A linear stage that carries a microplate out of a bench instrument stands on two of these, 360 mm apart along its travel. The underside of the stage's bed must lie 161 mm above the base plate. The bed is 60 mm wide and has M4 clearance holes 25 mm either side of its centre line, one pair over each post. The base has M5 clearance holes 14 mm either side of the same line, with screws coming from below. The worst case is a 100 N hand on the plate when it is run out, 155 mm ahead of the front post and 135 mm to one side. That presses the front post down with 100 x 515 / 360 = 143 N, lifts the rear one with 43 N, and tips the front one sideways with 13.5 N·m. The stage must stay level. Indoors, near water that may splash; 300 a year.

Height and sideways stiffness are what count here. The post is a plain block of aluminium 6061-T6, 60 x 20 x 161 mm, milled to length lying down so that both posts hold the bed level, then black anodised against splashes.

The 60 mm side matches the bed's width and lies across the travel, where the hand tips the stage. There the section gives 20 x 60² / 6 = 12,000 mm³, so 13.5 N·m makes only about 1 MPa. Turned the other way, the same block would be nine times less stiff. Along the travel the bed ties the two posts together, so 20 mm is enough.

Both ends have blind threads, tapped in a jig: two M5, 12 mm deep and 28 mm apart, at the foot, and two M4, 10 mm deep and 50 mm apart, at the top. They also hold the rear post against its 43 N of lift. The block is the same at front and rear, so one part does for both places.

CAD program (CadQuery, mm):

```python
"""Post."""

import cadquery as cq

FOOT_H = 25
BASE_T = 20
FLOOR = FOOT_H + BASE_T
BED_W = 60
AXIS_H = 56
SADDLE_HOLES = (14, 25)
SOURCE_Z = 274
CARRIER_T = 8
INSERT_T = 4
PITCH = {3: 0.5, 4: 0.7, 5: 0.8, 6: 1, 8: 1.25}


def drill(body, face, points, d, depth):
    return body.faces(face).workplane().pushPoints(points).hole(d, depth)


def tap(body, face, points, m, depth):
    """A blind thread, with its core hole three pitches deeper."""
    body = drill(body, face, points, m, depth)
    return drill(body, face, points, m - PITCH[m], depth + 3 * PITCH[m])


POST_LENGTH, POST_BOLTS = SOURCE_Z - INSERT_T - CARRIER_T - AXIS_H - FLOOR, (-14, 14)

post = cq.Workplane("XY").box(BED_W, 20, POST_LENGTH, centered=(True, True, False))
post = tap(post, "<Z", [(x, 0) for x in POST_BOLTS], 5, 12)
post = tap(post, ">Z", [(s * SADDLE_HOLES[1], 0) for s in (-1, 1)], 4, 10)

result = post
```
